In a hollow robot joint, a tube must carry the slow output's angle back through the fast motor shaft to a sensor board, and keep the cables off that shaft. Measure from the reducer's back face, positive toward the output. The output has a 17.06 mm bore from +19 mm onward. Two plastic bushes in the motor shaft, 17.08 mm in bore once pressed in, lie at +10 to +18 and -57 to -49 mm. A magnet ring, 16.66 mm in bore and 2.5 mm thick, must end at -60 mm, 2 mm from the board.

The shaft turns at up to 3,000 rpm round the tube. Inside pass two 5.5 mm cores and a 4 mm bundle. 360 are needed a year.

The bushes decide the surface: at 3,000 rpm they rub at 17 mm x π x 50 /s = 2.7 m/s, so the tube is ground to 17 mm and runs with 0.08 mm of play. Drawn tube of 17.46 x 1.5 mm leaves enough to grind, and needs no boring.

Its 14.5 mm bore takes the cables, which bundle to about 11 mm. The wall left after grinding is 1.27 mm. Square edges at the ends of the bore can cut into the cables' insulation as the joint turns, so both have a smooth 0.5 mm radius, free of burrs.

The tube is 90 mm long, from -60 to +30 mm. At the output end 11 mm stands in the bore and is bonded there. At the other end the last 2.5 mm is ground down to 16.6 mm; the small shoulder sets the magnet ring's place, and the ring is glued on.

Drawn stainless steel 304 is only slightly magnetic, so the tube draws off little of the ring's field, and it needs no coating in the bushes.

CAD program (CadQuery, mm):

```python
"""Large centre tube."""

import cadquery as cq


class Sizes:
    """The sizes of a motor that its centre tube depends on."""

    def __init__(self, reach, rear, brake, bush, tube):
        self.reach, self.rear, self.brake, self.bush, self.tube = reach, rear, brake, bush, tube


LARGE_MOTOR = Sizes(reach=18, rear=40, brake=13, bush=(17, 19, 8), tube=(17.462, 1.5))


def ring(d, bore, z0, z1):
    return cq.Workplane("XY", origin=(0, 0, z0)).circle(d / 2).circle(bore / 2).extrude(z1 - z0)


def output_ring(m):
    """Depth of the output's magnet ring behind the reducer."""
    return m.rear + m.brake + 4.5


def ring_seat(m):
    """Of the step on the centre tube that takes the output's magnet ring."""
    return m.bush[0] - 0.4


def make_centre_tube(m):
    """Turns with the output, brings its angle to the board and shields the cables. It is ground, and runs in a bush at each end of the motor shaft."""
    bore, step = m.tube[0] - 2 * m.tube[1], -output_ring(m)
    return (
        ring(m.bush[0], bore, step, m.reach + 12)
        .union(ring(ring_seat(m), bore, step - 2.5, step))
        .edges("%CIRCLE")
        .edges(cq.selectors.RadiusNthSelector(0))
        .fillet(0.5)  # both ends of the bore, smooth for the cables
    )


result = make_centre_tube(LARGE_MOTOR)
```
